- Joins three hoses behind the front panel of a two-user vacuum pump, so that a gauge reads the vacuum at its own tap.
- All three hoses are soft rubber, 5 mm bore and 9 mm outside.
- Datum: the tap's axis at the panel's outer face.
- Tap: its hose tail points straight back, with its tip 19 mm behind the datum and a 3 mm bore. A link hose 22 mm long covers the last 10 mm of it and carries this part.
- Gauge: its tail points down, parallel to the panel. Its tip is 57 mm above the datum and 33 mm behind it.
- Check valve: a slack hose, 300 mm or longer, comes from behind.
- Carries at least 8 L/min of free air. Full vacuum puts 0.1 MPa on it from outside.
- Meets air, water vapour and ethanol vapour.
- 10,000 a year.

Two of the hoses lie in line and the gauge's comes in square to them, so this is a plain T with three equal barbed arms.

Each arm reaches 16 mm from the centre. The link hose has 12 mm left for the tee: 10 mm goes over the barb and 2 mm stays between the tips. That puts the branch 37 mm behind the panel, 4 mm off the gauge's tail, which a soft hose takes up.

The barbs have two 6 mm crests, which stretch the 5 mm hose by 20%. Vacuum presses the hose on harder, so no clamps are needed. Each barb starts at a 6.4 mm shoulder.

The bores taper from 3.2 mm at the tips to 2.9 mm at the centre, close to the tap's 3 mm. At 8 L/min the air moves at 133 cm³/s / 6.6 mm² = 20 m/s, a dynamic pressure of only 0.24 kPa.

It is moulded in PP, which stands water and ethanol. The mould parts through all three axes, and three tapered pins core the bores.

CAD program (build123d, mm):

```python
"""Tee. The origin is its centre, on the tap's axis 37 mm behind the panel's outer face; +z points to the tap, +x up the panel to the gauge."""

from build123d import *

TEE_HUB = 4
SMALL_BARB = (5, 6, 11)
SMALL_BORE = 3
BARB_L = SMALL_BARB[2]


def turned(points):
    """A round body from its outline (radius, z), closed along the axis."""
    with BuildPart() as body:
        with BuildSketch(Plane.XZ):
            with BuildLine():
                Polyline((0, points[0][1]), *points, (0, points[-1][1]), close=True)
            make_face()
        revolve(axis=Axis.Z)
    return body.part


def barb(z, way=1, size=SMALL_BARB):
    """Outline of a hose barb with two crests, from its root at z to its tip."""
    hose, crest, length = size
    root = 1.03 * hose
    return [(d / 2, z + way * f * length) for d, f in ((root, 0), (root, 0.25), (crest, 0.37), (root, 0.6), (crest, 0.72), (hose, 1))]


TEE_TIP = TEE_HUB + 1 + BARB_L
TEE_BORE = [(SMALL_BORE / 2 + 0.1, TEE_TIP), (SMALL_BORE / 2 - 0.05, 0)]
TEE_ARMS = [Rot(0, a, 0) for a in (0, 180, 90)]

with BuildPart() as tee:
    Sphere(TEE_HUB)
    with Locations(*TEE_ARMS):
        add(turned([(3.2, 1), (3.2, TEE_HUB), *barb(TEE_HUB + 1)]))
    with Locations(*TEE_ARMS):
        add(turned(TEE_BORE), mode=Mode.SUBTRACT)

result = tee.part
```
